This rod makes a robot's upper arm follow a crank at the shoulder. It joins two parallel pins, exactly 945 mm apart, one in the crank's fork and one in the arm's tail.

Both forks are 76 mm wide inside. On each pin, centred in the fork, sits a sealed spherical roller bearing, 40 × 80 × 28, that this part must hold. It is fitted from the robot's right. From the left, an acetal support ring is pressed into each eye. It runs on the pin, which is 50 mm thick there, and keeps the rod from rolling on its spherical bearings. It needs a 71 mm bore, more than 16 mm deep, and its flange, 78 mm across and 2 mm thick, lies on the eye's face.

The crank is 400 mm long with a peak torque of 8.8 kN m. Crank and rod stand between 25° and 155° to each other, so the force reaches 8.8 / (0.4 × sin 25°) = 52 kN, pulling or pushing. At full fold a polyurethane buffer strikes the crank-end eye, 52 mm from its pin's axis, with about 24 kN. The rod also passes a 90 mm slot in the lower arm.

It works in dust and wash-down. One per robot, 1,500 yearly.

Loads of 52 kN both ways make this a strut as well as a tie. The shank is solid, about 54 × 46 mm, so the stress there is only 52,000 / 2,300 = 23 MPa; beside the bearing seats it is about 31. It would buckle at about 450 kN. The size is there for stiffness, since any stretch moves the load at the arm's tip.

A ductile iron sand casting brings shank and eyes in one piece, with no weld in a part that reverses at every stroke. The shank swells gently into the eyes.

Each eye is 66 mm wide, which leaves 5 mm to either side of its fork, or 3 mm beside the support ring's flange, and its radius of 52 meets the buffer. Both bearing seats are bored from the right. The bearing stops on a shoulder, because the bore narrows to 71 mm, and a circlip groove in front keeps it there. The narrow part is 19 mm long and takes the support ring.

A 6.6 mm hole beside each eye holds the casting down while the seats are bored.

The model, in CadQuery:

```python
"""Parallel rod."""

import math
import cadquery as cq

LOWER_LENGTH = 945
LEAD_IN = 1
PRESS = 0.03
CLEAR = 6.6
FORK_EYE = 33
FORK_BEARING = (40, 80, 28)
EYE_SHOULDER = 9
CIRCLIP = (83.5, 2.5)  # DIN 472: groove, thickness
PARALLEL_EYE = 52


def between(rows, x):
    """The row at x, on curves that pass through all rows and never overshoot them."""
    rates = [[(v - u) / (b[0] - a[0]) for u, v in zip(a, b)] for a, b in zip(rows, rows[1:])]
    slopes = [rates[0], *([2 * p * q / (p + q) if p * q > 0 else 0 for p, q in zip(a, b)] for a, b in zip(rates, rates[1:])), rates[-1]]
    k = max(i for i in range(len(rows) - 1) if rows[i][0] <= x + 1e-9)
    h = rows[k + 1][0] - rows[k][0]
    t = (x - rows[k][0]) / h
    return [
        (1 + 2 * t) * (1 - t) ** 2 * a + t * (1 - t) ** 2 * h * p + t * t * (3 - 2 * t) * b + t * t * (t - 1) * h * q
        for a, b, p, q in zip(rows[k], rows[k + 1], slopes[k], slopes[k + 1])
    ]


def section(x, depth, half, radius, draft=4):
    """A rounded box across x that is widest at its parting, z = 0."""
    lean = math.radians(draft)
    corner = depth - half * math.tan(lean)
    bisector = math.radians(90 + draft) / 2
    run = radius / math.tan(bisector)
    gap = radius / math.sin(bisector) - radius
    side_y, side_z = corner + run * math.sin(lean), half - run * math.cos(lean)
    mid_y, mid_z = corner - gap * math.cos(bisector), half - gap * math.sin(bisector)
    flat = corner - run
    return (
        cq.Workplane("YZ", origin=(x, 0, 0))
        .moveTo(-depth, 0)
        .lineTo(-side_y, -side_z)
        .threePointArc((-mid_y, -mid_z), (-flat, -half))
        .lineTo(flat, -half)
        .threePointArc((mid_y, -mid_z), (side_y, -side_z))
        .lineTo(depth, 0)
        .lineTo(side_y, side_z)
        .threePointArc((mid_y, mid_z), (flat, half))
        .lineTo(-flat, half)
        .threePointArc((-mid_y, mid_z), (-side_y, side_z))
        .close()
        .val()
    )


def limb(rows, count=27):
    """A smooth solid along x through rows."""
    x0, x1 = rows[0][0], rows[-1][0]
    even = [between(rows, x0 + (x1 - x0) * k / (count - 1)) for k in range(count)]
    return cq.Workplane(obj=cq.Solid.makeLoft([section(*row) for row in even]))


def rod_rows(length, flare, shank):
    """A shank (half depth, half width, radius) that swells into its eyes."""
    shape = [(22, flare), (75, [(a + 2 * b) / 3 for a, b in zip(flare, shank)]), (135, shank), (200, shank), (260, shank)]
    rows = [(x, *size) for x, size in shape]
    return rows + [(length - x, *rest) for x, *rest in reversed(rows)]


def turned(points):
    """A turned solid, from (radius, z) points."""
    return cq.Workplane("XZ").polyline(points).close().revolve(360, (0, 0), (0, 1))


# The eye is drafted both ways from its parting
rim = PARALLEL_EYE - FORK_EYE * math.tan(math.radians(2))
eye = turned([(0, -FORK_EYE), (rim, -FORK_EYE), (PARALLEL_EYE, 0), (rim, FORK_EYE), (0, FORK_EYE)])

# A rod eye's seat, the groove of its circlip, and the smaller bore behind its shoulder
seat = (FORK_BEARING[1] - PRESS) / 2
back = (FORK_BEARING[1] - EYE_SHOULDER) / 2
groove, thick = CIRCLIP[0] / 2, CIRCLIP[1] + 0.15
shoulder = FORK_BEARING[2] / 2
bore = turned([
    (0, -FORK_EYE),
    (back + LEAD_IN, -FORK_EYE),
    (back, -FORK_EYE + LEAD_IN),
    (back, -shoulder),
    (seat, -shoulder),
    (seat, shoulder),
    (groove, shoulder),
    (groove, shoulder + thick),
    (seat, shoulder + thick),
    (seat, FORK_EYE - LEAD_IN),
    (seat + LEAD_IN, FORK_EYE),
    (0, FORK_EYE),
])

# A screw holds the casting by each of these while its eyes are bored
clamp = PARALLEL_EYE + 28
clamp_holes = (
    cq.Workplane("XY")
    .pushPoints([(clamp, 0), (LOWER_LENGTH - clamp, 0)])
    .circle(CLEAR / 2)
    .extrude(FORK_EYE, both=True)
)

rod = limb(rod_rows(LOWER_LENGTH, (42, 30, 10), (27, 23, 10)))
for x in (0, LOWER_LENGTH):
    rod = rod.union(eye.translate((x, 0, 0)))
for x in (0, LOWER_LENGTH):
    rod = rod.cut(bore.translate((x, 0, 0)))

result = rod.cut(clamp_holes)
```
